Please close the four open sides of the aircraft's centre frame, so that spray and chaff stay off the electronics. Live 44 V leads run just behind.

Take the middle of one side as datum, halfway up. The frame's two plates leave a 48 mm gap, and their edges lie 170 mm from the frame's centre on the left and right, and at least as far out at nose and tail. At those two ends the upper plate reaches out beyond the posts, and two M3 button heads hang 1.65 mm below it, 178 mm from the centre at the nose and 184 mm at the tail. Two posts offer M3 threads at 79.5 mm either side of the datum, at mid-height; their outer faces are 166 mm from the centre. Beyond each post an arm clamp comes in at 45°: its corner is 120.7 mm from the datum at the post faces and recedes further out. Nothing may stand out past the plates' edges, where hands and straps pass.

The part carries no flight load. It is rinsed daily and comes off for service. We need 600 a year.

With no flight load, this can be a thin flat sheet. Phenolic laminate does not conduct, which matters beside the battery leads, and needs no coating. It is routed from sheet, so there is no tool to pay for.

The panel is 236 × 47 mm. That leaves 0.5 mm to each plate and 2.7 mm to the arm clamps at either end. The corners have a 2 mm radius.

At 1.5 mm thick its outer face lies 167.5 mm from the centre. An M3 button head, 1.65 mm high, then ends at 169.2 mm, inside the plates' edges. Two 3.4 mm holes, 159 mm apart, match the posts. At nose and tail the panel does not pull straight out, as the screw heads under the upper plate leave only 46.35 mm. With its lower edge swung out by 15° it stands 45.8 mm high and passes below them. The edge gaps are not sealed, so the panel stops splashes but does not make the frame watertight.

The model, in build123d:

```python
"""Side panel."""

from build123d import *

CLEAR = {3: 3.4, 4: 4.5, 6: 6.6}  # ISO 273 medium holes
PANEL, PANEL_T = (236, 47, 2), 1.5
LEG_X = 65
LEG_SCREW_X = 14.5
POST_ALONG = LEG_X + LEG_SCREW_X


def facing(point, direction):
    return Plane(point, z_dir=direction).location


def boss(d, start, direction, length, mode=Mode.ADD):
    with Locations(facing(start, direction)):
        Cylinder(d / 2, length, align=(Align.CENTER, Align.CENTER, Align.MIN), mode=mode)


def bore(d, start, direction, depth):
    boss(d, start, direction, depth, Mode.SUBTRACT)


def holes(d, points, top, depth):
    for x, y in points:
        bore(d, (x, y, top), DOWN, depth)


def slab(length, width, radius, z, height, at=(0, 0), mode=Mode.ADD):
    with BuildSketch(Plane.XY.offset(z)) as plan:
        with Locations(at):
            RectangleRounded(length, width, radius)
    extrude(plan.sketch, height, mode=mode)


DOWN = (0, 0, -1)

with BuildPart() as part:
    slab(*PANEL, 0, PANEL_T)
    holes(CLEAR[3], [(-POST_ALONG, 0), (POST_ALONG, 0)], PANEL_T, PANEL_T)

result = part.part
```
